A 250 A circuit in a switchboard needs a hinged door for an opening 500 mm square, with 8 mm between it and its neighbours; the yearly need is 40. Measured from the opening's lower left corner and the door's face, it turns on a 5 mm pin above and a 4 mm pin below, both 11.5 mm in and 7.5 mm back, and closes on 8 mm foam on a frame 25 mm back. It carries a 96 mm meter at (100, 405), 22 mm lamps at (190, 410), (240, 410) and (290, 410), and at (280, 240) a handle worked with up to 12 N m, made for a 40 mm hole with flats 36 mm apart. Two locks, made for 22.5 mm holes with flats 20.2 mm apart, reach 42 mm sideways to grip 7 mm behind a frame lip 30 mm inside the right edge, and a 3 mm restraint rope enters the top at 165 mm, 11 mm back. The meter works at 415 V and the lamps at 230 V, so the door must be earthed, by a lead that pushes onto a 6.3 mm tab inside it.

Everything on this door needs an accurate hole in a stiff, flat face. Steel sheet of 1.9 mm, laser-cut and folded, provides that without tooling.

The leaf is 492 mm square, which gives half of the 8 mm gap on each side. Its edges fold back 19 mm. The rim then stands 6 mm from the frame and squeezes the foam by a quarter.

The locks sit 65 mm from the right edge, where a reach of 42 mm gives the 7 mm grip. They are 65 mm from top and bottom, so the free edge is pulled in near both corners.

Lock and handle holes have flats, so torque goes into the sheet and not into the clips. The meter's cutout is 92.4 mm square, and the lamps' holes are 22.5 mm.

Pivot holes of 5.3 and 4.3 mm are drilled after folding, so bending errors don't tilt the axis. The rope's hole is 3.5 mm. The door is powder coated, which insulates it from its pins. So a stainless steel strip with the earth lead's tab, a separate part that is not drawn here, is spot-welded inside before coating, and masked. It stands 33.5 mm in from the opening's left edge, from 347 to 461 mm up.

The model, in CadQuery:

```python
"""Medium feeder door."""

import cadquery as cq

SHEET = 1.9
CORNER_GAP = 0.2  # between the flanges of a pan; the weld that closes it is not drawn
GAP = 8
PAN = 19
PIVOT = 7.5  # from the door's face and edge
PIVOT_X = GAP / 2 + PIVOT
PIN_HOLE = 5.3
DOG_HOLE = 4.3
STAY_HOLE = 3.5
STAY_Y = 11
STAY_X = 165  # from the hinge edge, where its loop hangs clear of the devices
LOCK_INSET = 65
LOCK_FLATS = 20.2  # of the lock's 22.5 hole
DEVICE_HOLE = 22.5
METER_CUTOUT = 92.4  # meter 96 in cutout 92.4
DEVICE_PITCH = 50
WIDE, HIGH = 500, 500
HANDLE_HOLE = 40
HANDLE_FLATS = 36


def channel(wide, long, deep, radius):
    """An upright sheet on y = 0 with two flanges folded back."""
    outer = (
        cq.Workplane("XY")
        .box(wide, deep, long, centered=(True, False, True))
        .edges("|Z and <Y")
        .fillet(radius + SHEET)
    )
    inner = (
        cq.Workplane("XY", origin=(0, SHEET, 0))
        .box(wide - 2 * SHEET, deep, long, centered=(True, False, True))
        .edges("|Z and <Y")
        .fillet(radius)
    )
    return outer.cut(inner)


def pan(wide, high, deep, radius):
    """A sheet on y = 0 with four flanges folded back."""
    bend, end = radius + SHEET, SHEET + CORNER_GAP
    x, z = (wide - SHEET) / 2, (high - SHEET) / 2
    flanges = (  # the flanges close up at the corners
        cq.Workplane("XZ", origin=(0, deep, 0))
        .pushPoints([(-x, 0), (x, 0)])
        .rect(SHEET, high - 2 * end)
        .extrude(deep - bend)
        .pushPoints([(0, -z), (0, z)])
        .rect(wide - 2 * end, SHEET)
        .extrude(deep - bend)
    )
    upright = channel(wide, high - 2 * bend, deep, radius)
    across = channel(high, wide - 2 * bend, deep, radius).rotate((0, 0, 0), (0, 1, 0), 90)
    return upright.union(across).union(flanges)


def flatted(diameter, across, at):
    """Circles with two upright flats, which keep a lock or handle from turning in its door."""
    flats = cq.Workplane("XZ").pushPoints(at).rect(across, 2 * diameter).extrude(-SHEET)
    return cq.Workplane("XZ").pushPoints(at).circle(diameter / 2).extrude(-SHEET).intersect(flats)


door = pan(WIDE - GAP, HIGH - GAP, PAN, SHEET).translate((WIDE / 2, 0, HIGH / 2))

# drilled after folding
for hole, way in ((PIN_HOLE, 1), (DOG_HOLE, -1)):
    door = door.cut(
        cq.Workplane("XY", origin=(PIVOT_X, PIVOT, HIGH / 2)).circle(hole / 2).extrude(way * HIGH / 2)
    )
door = door.cut(
    cq.Workplane("XY", origin=(STAY_X, STAY_Y, HIGH - GAP / 2)).circle(STAY_HOLE / 2).extrude(-SHEET)
)

locks = [(WIDE - LOCK_INSET, z) for z in (LOCK_INSET, HIGH - LOCK_INSET)]
lamps = [(190 + k * DEVICE_PITCH, HIGH - 90) for k in range(3)]

result = (
    door.cut(flatted(DEVICE_HOLE, LOCK_FLATS, locks))
    .cut(cq.Workplane("XZ").pushPoints(lamps).circle(DEVICE_HOLE / 2).extrude(-SHEET))
    .cut(cq.Workplane("XZ").center(100, HIGH - 95).rect(METER_CUTOUT, METER_CUTOUT).extrude(-SHEET))
    .cut(flatted(HANDLE_HOLE, HANDLE_FLATS, [(280, HIGH - 260)]))
)
```
